This plate ties together the tops of three wheel drives in a 22.5 kg soccer robot. From the robot's centre, with y towards the ball, M4 threads in the blocks below lie at (±12.5, −257), (±30, −137), (±50, −173), (±48, −191) and (±48, −225) mm, repeated at ±120°, beside 80 mm wheels that span radii 181 to 243 with axles 20 mm below; above stand M4 deck spacers at (±56, −213), (±200, 44) and (±56, 113), an M4 cylinder fork at (±16, −94 ± 7) taking 295 N along y, an M4 buffer block at (±10, 55.5), M6 ball guides at (±80, 150), M5 eyes at (±74, −170), an M3 sensor at (70, 122) and M3 board posts at (±72 ± 31, 54 ± 26). Motor leads and the tops of three encoders, 26 mm above the axles, rise within 39 mm of the centre, 168 x 67 mm batteries are strapped on between M3 stops at (±101, −58), long sides 60° from x, a 220 mm ball reaches in to y = 135 with a 60 mm kicker foot behind it, and two plates are needed yearly.

The plate is mostly a hole pattern, so it is laser-cut from 6061-T6, then countersunk and tapped. At 4 mm, an M4 countersink 2.2 mm deep still leaves 1.8 mm of straight hole under it, and the M3 threads for boards and battery stops get eight turns.

Deck spacer screws are sunk from below, because four of the six lie over the blocks and their heads must be flush.

At 20 mm above the axle an 80 mm wheel is 69 mm wide, so a 74 mm window clears it by about 2 mm a side and keeps the metal between the screws. An 88 mm centre hole passes the motor leads and the encoders, which stand 2 mm above the plate's top, with 5 mm to spare all round.

The front has a recess of 104 mm radius for the ball, and an 80 mm slot behind it gives the kicker foot 10 mm on each side. Four narrow slots take the battery straps.

The part in build123d (millimetres):

```python
"""Upper plate."""

import math
from build123d import *

SHEET, BEND_R = 2, 2
CLEAR = {3: 3.4, 4: 4.5, 5: 5.5, 6: 6.6}
SINK = 2.24  # ISO 10642 head, in diameters
FLOOR_GAP, PLATE, BLOCK_H = 16, 4, 40
Z_LOW = FLOOR_GAP + PLATE
Z_HIGH = Z_LOW + BLOCK_H
Z_TOP = Z_HIGH + PLATE
SIDE, NOSE, NOSE_R = 164, 266, 22
CORNERS = (0, 120, 240)  # rear, right, left
WINDOW_W, WINDOW_OUT, WINDOW_IN, WINDOW_R = 74, 247, 158, 8
RECESS_R, RECESS_Y, KICK_SLOT_W, KICK_SLOT_Y = 104, 238, 80, 84  # takes a size 5 ball
LEAD_HOLE = 88
CORNER_SCREWS = [(48, -225), (48, -191)]
EYE = (74, -170)
R_BRACKET = 132
BRACKET_T = 10
BRACKET_SCREW = 30
R_INNER = 168
INNER_T = 10
INNER_SCREW = 50
OUTER_SCREW = 12.5
R_OUTER_SCREW = 257
PACK_L = 168
PACK_W = 67
PACK_AT = 116.5
PACK_STRAP_W = 25
ANGLE_HOLE = 7.5
ANGLE_SCREW = 7
ANGLE_PLAY = 0.5
PACK_ANGLE_X = 45
LIP_SCREW = 18
LIP_X = 43
SPACER_L = 80
DECK = 3
Z_UNDER = Z_TOP + SPACER_L
Z_DECK = Z_UNDER + DECK
SPACERS = [(56, -213), (200, 44), (56, 113)]
PIVOT_Y = 120
PIVOT_Z = 171
LEVER_PIN = 48
LEVER_REST = 18
CYLINDER_XC = 104
STROKE = 50
CYLINDER_Z = 86
CLEVIS_L = 40
ROD_NUT_H = 5
ROD_NUT_AT = CYLINDER_XC + STROKE  # from the eye to the start of the rod's thread
CYLINDER_L = ROD_NUT_AT + ROD_NUT_H + CLEVIS_L
FORK_SCREW = (16, 7)
CYLINDER_FORK_BACK = 4
BUFFER_BLOCK_T = 12
BUFFER_BLOCK_SCREW = 10
BUFFER_Y = 61.5
GUIDE = (80, 150)
SENSOR, SENSOR_SCREW = (70, 122), 6
LAPTOP_W = 348
LAPTOP_T = 40
LAPTOP_Y = 58
LAPTOP_ANGLE_X = 80
LAPTOP_ANGLE_Y = 83
SHIELD_EDGE = LAPTOP_W / 2 - 1
SHIELD_Y = LAPTOP_Y + LAPTOP_T + SHEET
PCB_INSET = 4
STANDOFF = 8
PCB_SIZE = (70, 60)
FRONT_PCB_AT = (72, 54)
REAR_PCB_AT = (-47, -113)


def sin(angle):
    return math.sin(math.radians(angle))


def cos(angle):
    return math.cos(math.radians(angle))


DOWN = (0, 0, -1)


def on(point, way):
    """A place whose z axis points that way."""
    return Location(Plane(origin=point, z_dir=way))


def paired(*points):
    """Each point of the right half, and its image on the left."""
    return [(side * x, *rest) for x, *rest in points for side in (1, -1)]


def thrice(points):
    """Points of the rear corner, repeated at all three."""
    return [(x * cos(a) - y * sin(a), x * sin(a) + y * cos(a)) for a in CORNERS for x, y in points]


def placed(place, points):
    return [tuple((place * Pos(*p)).position)[:2] for p in points]


def turned(*profile):
    """A solid of revolution about z from (radius, z) corners."""
    return Solid.revolve(Face(Wire.make_polygon([(r, 0, z) for r, z in profile])), 360, Axis.Z)


def sunk_hole(d, depth):
    """A countersunk clearance hole below z = 0."""
    r, head = CLEAR[d] / 2, SINK * d / 2
    return turned((0, 0), (head, 0), (r, r - head), (r, -depth), (0, -depth))


def cut(tool, *places):
    with Locations(*places):
        add(tool, mode=Mode.SUBTRACT)


def holes(d, points):
    """Round holes in the open sketch."""
    with Locations(*points):
        Circle(d / 2, mode=Mode.SUBTRACT)


BEND = BEND_R + SHEET


def flank(side, out, z, along=0):
    """By one of the plate's two slanted sides: x runs along it, -y points outward."""
    return Rot(0, 0, 60 * side) * Pos(side * along, -out, z)


SIDES = (1, -1)
PCB_HOLES = [(sx * (PCB_SIZE[0] / 2 - PCB_INSET), sy * (PCB_SIZE[1] / 2 - PCB_INSET)) for sx in (-1, 1) for sy in (-1, 1)]
MOTOR_PCBS = [Pos(*REAR_PCB_AT, Z_DECK + STANDOFF) * Rot(0, 0, 180), *[Pos(x, y, Z_TOP + STANDOFF) for x, y in paired(FRONT_PCB_AT)]]
PACKS = [flank(s, PACK_AT, Z_TOP) for s in SIDES]
PACK_ANGLES = [p * at for p in PACKS for s in SIDES for at in (Pos(s * PACK_ANGLE_X, PACK_W / 2), Rot(0, 0, 90 * s) * Pos(0, PACK_L / 2 + ANGLE_PLAY))]
PACK_LIPS = [p * Rot(0, 0, 180) * Pos(s * LIP_X, PACK_W / 2 + ANGLE_PLAY) for p in PACKS for s in SIDES]
LAPTOP_ANGLES = [
    *[Pos(s * (SHIELD_EDGE + BEND + ANGLE_PLAY + SHEET), LAPTOP_ANGLE_Y, Z_DECK) * Rot(0, 0, 90 * s) for s in SIDES],
    *[Pos(s * LAPTOP_ANGLE_X, SHIELD_Y + ANGLE_PLAY, Z_DECK) for s in SIDES],
]
CLEVIS_Y, CLEVIS_Z = PIVOT_Y - LEVER_PIN * sin(LEVER_REST), PIVOT_Z - LEVER_PIN * cos(LEVER_REST)
CYLINDER_TILT = math.degrees(math.asin((CLEVIS_Z - CYLINDER_Z) / CYLINDER_L))
CYLINDER_Y = CLEVIS_Y - CYLINDER_L * cos(CYLINDER_TILT)
BUFFER_BLOCK = Pos(0, BUFFER_Y - BUFFER_BLOCK_T / 2, Z_TOP)
SENSOR_PLACE = Pos(*SENSOR, Z_TOP) * Rot(0, 0, 30)
OUTER_HOLES = paired((OUTER_SCREW, -R_OUTER_SCREW))
BRACKET_HOLES = paired((BRACKET_SCREW, -R_BRACKET - BRACKET_T / 2))
INNER_PAIR = paired((INNER_SCREW, -R_INNER - INNER_T / 2))
INNER_HOLES = thrice(INNER_PAIR)
BLOCK_HOLES = thrice(OUTER_HOLES + BRACKET_HOLES + paired(*CORNER_SCREWS))
BUFFER_HOLES = placed(BUFFER_BLOCK, paired((BUFFER_BLOCK_SCREW, 0)))
SPACER_HOLES = paired(*SPACERS)
FORK_HOLES = paired(*[(FORK_SCREW[0], s * FORK_SCREW[1]) for s in SIDES])
CYLINDER_BLOCK_HOLES = placed(Pos(0, CYLINDER_Y - CYLINDER_FORK_BACK), FORK_HOLES)
ANGLE_HOLES, LIP_HOLES = paired((ANGLE_SCREW, ANGLE_HOLE)), paired((LIP_SCREW, ANGLE_HOLE))
PACK_LIP_HOLES = [h for p in PACK_LIPS for h in placed(p, LIP_HOLES)]
PACK_ANGLE_HOLES, LAPTOP_ANGLE_HOLES = [[h for p in places for h in placed(p, ANGLE_HOLES)] for places in (PACK_ANGLES, LAPTOP_ANGLES)]
SENSOR_HOLES = placed(SENSOR_PLACE, [(0, SENSOR_SCREW), (0, -SENSOR_SCREW)])
LOW_STANDOFFS = [h for p in MOTOR_PCBS[1:] for h in placed(p, PCB_HOLES)]


def base_outline():
    """The triangle with round corners, the ball recess and the slot for the kicker."""
    with BuildSketch() as outline:
        RegularPolygon(SIDE, 3, major_radius=False, rotation=-90)
        RegularPolygon(NOSE, 3, major_radius=False, rotation=90, mode=Mode.INTERSECT)
        fillet(outline.vertices(), NOSE_R)
        with Locations((0, RECESS_Y)):
            Circle(RECESS_R, mode=Mode.SUBTRACT)
            Rectangle(KICK_SLOT_W, 2 * (RECESS_Y - KICK_SLOT_Y), mode=Mode.SUBTRACT)
        fillet([v for v in outline.vertices() if v.Y > 0 and abs(v.X) < RECESS_R], 4)
    return outline.sketch


def wheel_windows(width, inner, radius):
    with Locations(*[Rot(0, 0, a) * Pos(0, -(WINDOW_OUT + inner) / 2) for a in CORNERS]):
        RectangleRounded(width, WINDOW_OUT - inner, radius, mode=Mode.SUBTRACT)


with BuildPart() as plate:
    with BuildSketch():
        add(base_outline())
        wheel_windows(WINDOW_W, WINDOW_IN, WINDOW_R / 2)
        holes(LEAD_HOLE, [(0, 0)])
        with Locations(*[flank(s, PACK_AT + e * (PACK_W + PLATE) / 2, 0) for s in SIDES for e in SIDES]):
            RectangleRounded(PACK_STRAP_W + 4, PLATE, 1.5, mode=Mode.SUBTRACT)
        holes(CLEAR[4], INNER_HOLES + CYLINDER_BLOCK_HOLES + BUFFER_HOLES)
        holes(CLEAR[6], paired(GUIDE))
        holes(CLEAR[5], paired(EYE))
        holes(CLEAR[3], SENSOR_HOLES)
        holes(3, PACK_ANGLE_HOLES + PACK_LIP_HOLES + LOW_STANDOFFS)  # tapped M3
    extrude(amount=PLATE)
    cut(sunk_hole(4, PLATE), *[(x, y, PLATE) for x, y in BLOCK_HOLES], *[on((x, y, 0), DOWN) for x, y in SPACER_HOLES])

result = plate.part
```
